A landing deck tilts on a pivot 855 mm above the ground, over a generator, and three legs carry it; this is the main one, one a year. In its own upright plane, measured outwards from the pivot's axis, it stands on a foot plate at 285 mm out, 306 mm high. It carries two pivot lugs, from 35 to 45 mm on either side of the axis; a second leg meets it square on the axis, and a third at 85 mm. The generator fills the plane to 172 mm out, up to 693 mm high; only its fuel tank, which ends 31 mm out, rises above that, to 780 mm with its cap. Outside the leg an actuator up to 76 mm thick leans from 328 mm out at 344 mm high to 232 mm out at 930 mm. A person on the deck's edge puts 4.7 kN on the pivot.

The leg has to rise between generator and actuator, then cross above the generator. One bent tube does it without a joint.

It rises at 200 mm out, 15 mm clear of the generator, and splays at 45° to reach its foot. The top run is centred at 809 mm, so its underside passes 16 mm over the generator. It continues 58 mm past the axis, which carries the second lug with room for its weld. All bends have an 80 mm radius.

The tube is 25 × 4 in S355, with a section modulus of 1,206 mm³. With a third of the 4.7 kN at the full 200 mm, it would see 260 MPa, below the 355 MPa yield; S235 would bend.

The lower end is milled level to stand on the foot. Two 5.5 mm cross holes low in the leg hold it for that cut, and drain it later.

CAD program (FreeCAD, mm):

```python
"""Right leg. It lies in the x-y plane: x outwards from the pivot's axis, y up from the ground, z across the leg."""

import math
import FreeCAD as App
import Part
from FreeCAD import Vector

CLEAR = {3: 3.4, 4: 4.5, 5: 5.5, 6: 6.6, 8: 9, 10: 11}  # clearance holes, ISO 273 medium
FLOOR_Z = 300
TUBE_D, LEG_WALL = 25, 4
HOOP_Z = 809
HOOP_R = 80
HOOP_OVER = 58
RIGHT_LEG_R = 200
LEG_LANDS = 285
LEG_STOCK = 15
FOOT_T = 6
FOOT_TOP = FLOOR_Z + FOOT_T


def holes(d, spots, top, deep):
    """Holes along z, from z = top down."""
    return [Part.makeCylinder(d / 2, deep, Vector(x, y, top - deep)) for x, y in spots]


def splayed(r):
    """Corners of a leg that comes down at r from the pivot and splays out at 45 degrees; it starts with stock for the mitre."""
    extra = LEG_STOCK * math.sqrt(0.5)
    return [(LEG_LANDS + extra, FOOT_TOP - extra), (r, FOOT_TOP + LEG_LANDS - r), (r, HOOP_Z)]


def tooling_holes(r):
    """Two holes low in a splayed leg hold it for the mitre, and drain it"""
    return [(LEG_LANDS - TUBE_D, FOOT_TOP + TUBE_D), (r, FOOT_TOP + LEG_LANDS - r + 60)]


RIGHT_LEG = splayed(RIGHT_LEG_R) + [(-HOOP_OVER, HOOP_Z)]


def bent_path(points, radius):
    """Wire through the points, with its corners rounded."""
    points = [Vector(x, y, 0) for x, y in points]
    edges = []
    start = points[0]
    for before, corner, after in zip(points, points[1:], points[2:]):
        back = (before - corner).normalize()
        ahead = (after - corner).normalize()
        half = back.getAngle(ahead) / 2
        setback = radius / math.tan(half)
        bend_start = corner + back * setback
        bend_end = corner + ahead * setback
        bend_mid = corner + (back + ahead).normalize() * (radius / math.sin(half) - radius)
        edges.append(Part.LineSegment(start, bend_start).toShape())
        edges.append(Part.Arc(bend_start, bend_mid, bend_end).toShape())
        start = bend_end
    edges.append(Part.LineSegment(start, points[-1]).toShape())
    return Part.Wire(edges)


def bent_tube(points):
    path = bent_path(points, HOOP_R)
    start = Vector(*points[0], 0)
    direction = Vector(*points[1], 0) - start

    def bent_rod(r):
        section = Part.Wire([Part.makeCircle(r, start, direction)])
        return path.makePipeShell([section], True, False)

    return bent_rod(TUBE_D / 2).cut(bent_rod(TUBE_D / 2 - LEG_WALL))


leg = bent_tube(RIGHT_LEG)
for hole in holes(CLEAR[5], tooling_holes(RIGHT_LEG_R), TUBE_D, 2 * TUBE_D):
    leg = leg.cut(hole)

# the mitre, flat on top of the foot
stock = Part.makeBox(4 * TUBE_D, 2 * TUBE_D, 2 * TUBE_D,
                     Vector(LEG_LANDS - 2 * TUBE_D, FOOT_TOP - 2 * TUBE_D, -TUBE_D))
leg = leg.cut(stock)

result = leg
Part.show(result)
```
